At each end of a resistance winding, the wire must change to something that can be welded to a strip or a link. This part does that, and anchors the wire while it is being wound; 8,000 a year.

It sits on a ceramic saddle. From the centre of the saddle's round head, the head has a radius of 11.65 and ends 2 toward the element's middle, where it steps in to a stem 9 wide. An earthed panel lies 22 away on the round side. An earthed sheet, 2 thick, starts 13 away on the stem side, in the mid-plane. An earthed flange lies 14 off along the saddle.

Welded on: a 2.3 wire, and a strip 12 wide or a link's foot. Current is 50 A for 12 s, 11 A rms, at up to 840 V; keep 8 mm of air. The neighbourhood is at several hundred degrees.

The band is a U of 304, 1.5 x 6, that slides along the saddle's head. Its legs joggle inward by 2 mm just behind the head, so it cannot pull off when the wire is wound under tension. A radial gap of 0.15 takes cement.

The air gaps set the shape. The crown reaches 13.3, which leaves 8.7 to the panel. The legs' inner faces are 9.8 from the mid-plane, 8.8 from the sheet. At 6 wide, the band stays 11 from the flange.

The section is 9 mm². At 50 A, 12 s warm it by less than 100 K, little beside the wire's own rise. The legs reach 34 past the head's centre, so wire and strip or link find flat metal to weld to.

At 8,000 a year it is blanked and formed on a multi-slide, with a flat of at least one thickness between bends, then tumbled.

The model, in build123d:

```python
"""Terminal band. Slid along an end saddle before winding; its joggled legs catch behind the head"""

from build123d import *

THICK = 1.5
WIRE = 2.3
WRAP_R = 10.5
BAND_W = 6
BAND_LEG = 34
CEMENT_BED = 0.15
JOGGLE, JOGGLE_START, JOGGLE_END = 2, 2.5, 6
CROWN_R = WRAP_R + WIRE / 2  # the wire lies flush in its groove
BAND_R = CROWN_R + CEMENT_BED
LEG_X = BAND_R + THICK - JOGGLE  # outer face of a band's leg
BAND_LINE = [(BAND_R + THICK / 2, 0), (BAND_R + THICK / 2, -JOGGLE_START),
             (LEG_X - THICK / 2, -JOGGLE_END), (LEG_X - THICK / 2, -BAND_LEG)]


def folded(t, *points):
    """Section of a folded sheet from the corners of its middle line."""
    with BuildSketch() as section:
        with BuildLine():
            FilletPolyline(*points, radius=1.5 * t)
        trace(line_width=t)
    return section.sketch


with BuildPart() as band:
    with BuildSketch():
        Circle(BAND_R + THICK)
        Circle(BAND_R, mode=Mode.SUBTRACT)
        split(bisect_by=Plane.ZX)
        add(folded(THICK, *BAND_LINE))
        mirror(about=Plane.YZ)
    extrude(amount=BAND_W / 2, both=True)

result = band.part
```
